This wheel turns the spindle of a CNC rotary table that indexes within 60 arc seconds.
- Its worm crosses 55 mm from the wheel's axis, at the wheel's mid-plane: hardened steel, single right-hand start, module 2, 20° pressure angle, 15 mm pitch radius. Seen from the front with the worm below, the thread's flanks that face right have a lead of 6.189 mm and those that face left 6.377 mm, so that shifting the worm takes up play.
- Ratio 1:40, with 0.03 mm of play as cut.
- The spindle seat is 36 mm. Flat faces clamp the wheel: one 68 mm across, 8 mm in front of the worm's axis, and one 73 mm across, 8 mm behind it.
- Six M6 screws on a 52 mm circle and two opposite 6 mm dowels on a 48 mm circle pass through, each dowel midway between two screws.
- At assembly it passes a 90 mm bore.
- 85 N m while turning, up to 67 rpm, in oil.
- We need 1,000 a year.

At 67 rpm the worm turns 45 times a second and rubs the teeth at 2π × 0.015 × 45 = 4.2 m/s. Tin bronze CuSn12 suits that against hardened steel. The blank is turned from cast tube and drilled, then its bore and faces are ground and the teeth cut true to them.

Forty teeth of module 2 give a 40 mm pitch radius, so 85 N m puts 85 / 0.04 = 2.1 kN on the teeth. The rim is hollowed to 84 mm at mid-width, so the teeth wrap round the worm. Its edges are 86 mm across and pass the 90 mm bore with 2 mm all round.

The worm's unequal leads give each side of a tooth its own form. Milling on five axes saves a special hob, at the price of a longer cut. The holes also let the wheel go on back to front, where each flank meets a lead 0.19 mm off its own. So a dimple 2 mm across and 0.5 mm deep shows the fitter which face is the front. It lies 36.5 mm from the axis, which leaves 1.5 mm between its edge and the clamped area, and is milled in the same set-up as the teeth, so that it always marks the right face.

About 8 mm of bronze remains between the screw holes and the tooth roots. The dowel holes are reamed, because the dowels carry the drive: 85 / 0.048 = 1.8 kN each.

The part in FreeCAD (millimetres):

```python
"""Worm wheel. Its front face lies at z = 0 and the worm's axis at z = 8."""

import FreeCAD as App
import Part
from FreeCAD import Vector
from math import atan2, cos, degrees, hypot, pi, radians, sin, sqrt, tan

M6_CLEAR = 6.6


def polar(r, angle):
    return Vector(r * cos(radians(angle)), r * sin(radians(angle)), 0)


def circle(d, count, start=0):
    return [polar(d / 2, start + 360 * k / count) for k in range(count)]


CENTRE_H = 110
WORM_Z = 55
SEAT_D = 36
WHEEL_SCREWS, DISC_SCREWS = circle(52, 6), circle(48, 6, 30)
PIN_D = 6
WHEEL_PINS = DISC_SCREWS[1::3]
MODULE, TEETH, PRESSURE, WHEEL_W, BACKLASH = 2, 40, 20, 16, 0.03
LEAD, WHEEL_R, WHEEL_D = pi * MODULE, MODULE * TEETH / 2, MODULE * (TEETH + 3)
WORM_R = CENTRE_H - WORM_Z - WHEEL_R
FLANK_LEADS = (0.985 * LEAD, 1.015 * LEAD)  # dual lead: each mm of the worm's shift changes the play by 0.03 mm
WHEEL_HOLES = [(WHEEL_SCREWS, M6_CLEAR), (WHEEL_PINS, PIN_D)]
MARK_D, MARK_DEPTH, MARK_R = 2, 0.5, 36.5  # dimple that shows the front face, outside the clamped area


def rod(d, z0, z1, at=Vector(0, 0, 0)):
    return Part.makeCylinder(d / 2, z1 - z0, at + Vector(0, 0, z0))


def washer(inner, outer, thick):
    return rod(outer, 0, thick).cut(rod(inner, -1, thick + 1))


def wheel_blank():
    throat = Part.makeTorus(WHEEL_R + WORM_R, WORM_R - MODULE, Vector(0, 0, WHEEL_W / 2))
    blank = washer(SEAT_D, WHEEL_D, WHEEL_W).cut(throat)
    # the seams of the round faces go where a tooth gap removes them
    return blank.rotated(Vector(0, 0, 0), Vector(0, 0, 1), 180 / TEETH)


def wheel_flank(side, lead, z):
    """From root to tip, the flank that rolls on the worm's section, z beside the wheel's middle."""
    advance, slope = lead / (2 * pi), tan(radians(PRESSURE))
    deepest = sqrt((WORM_R + 1.05 * MODULE) ** 2 - z ** 2)
    for k in range(6):
        reach = deepest + (WORM_R - 1.5 * MODULE - deepest) * k / 5
        r = hypot(reach, z)
        along = advance * atan2(z, reach) + side * (LEAD / 4 - BACKLASH / 2 + (r - WORM_R) * slope)
        x = WHEEL_R + WORM_R - reach
        y = (x - advance * TEETH) / (side * slope * reach / r - advance * z / r ** 2)
        yield polar(hypot(x, y), degrees(atan2(y, x) + (along - y) / (advance * TEETH) - side * pi / TEETH))


def spline(points):
    curve = Part.BSplineCurve()
    curve.interpolate(points)
    return curve.toShape()


sections = []
for z in (k * (WHEEL_W + 1) / 6 for k in range(-3, 4)):
    one, other = [list(wheel_flank(side, lead, z)) for side, lead in zip((1, -1), FLANK_LEADS)]
    root = WHEEL_R + WORM_R - sqrt((WORM_R + 1.3 * MODULE) ** 2 - z ** 2)
    middle = (one[0] + other[0]).normalize() * root
    section = Part.Wire([
        spline(one),
        Part.makeLine(one[-1], other[-1]),
        spline(other),
        Part.Arc(other[0], middle, one[0]).toShape(),
    ])
    sections.append(section.translated(Vector(0, 0, WHEEL_W / 2 + z)))
gap = Part.makeLoft(sections, True, False, False, 8)

wheel = wheel_blank()
wheel = wheel.cut([rod(size, -1, WHEEL_W + 1, p) for at, size in WHEEL_HOLES for p in at])
wheel = wheel.cut(rod(MARK_D, -1, MARK_DEPTH, polar(MARK_R, 0)))
wheel = wheel.cut([
    gap.rotated(Vector(0, 0, 0), Vector(0, 0, 1), (180 + 360 * k) / TEETH) for k in range(TEETH)
])

result = wheel
Part.show(result)
```
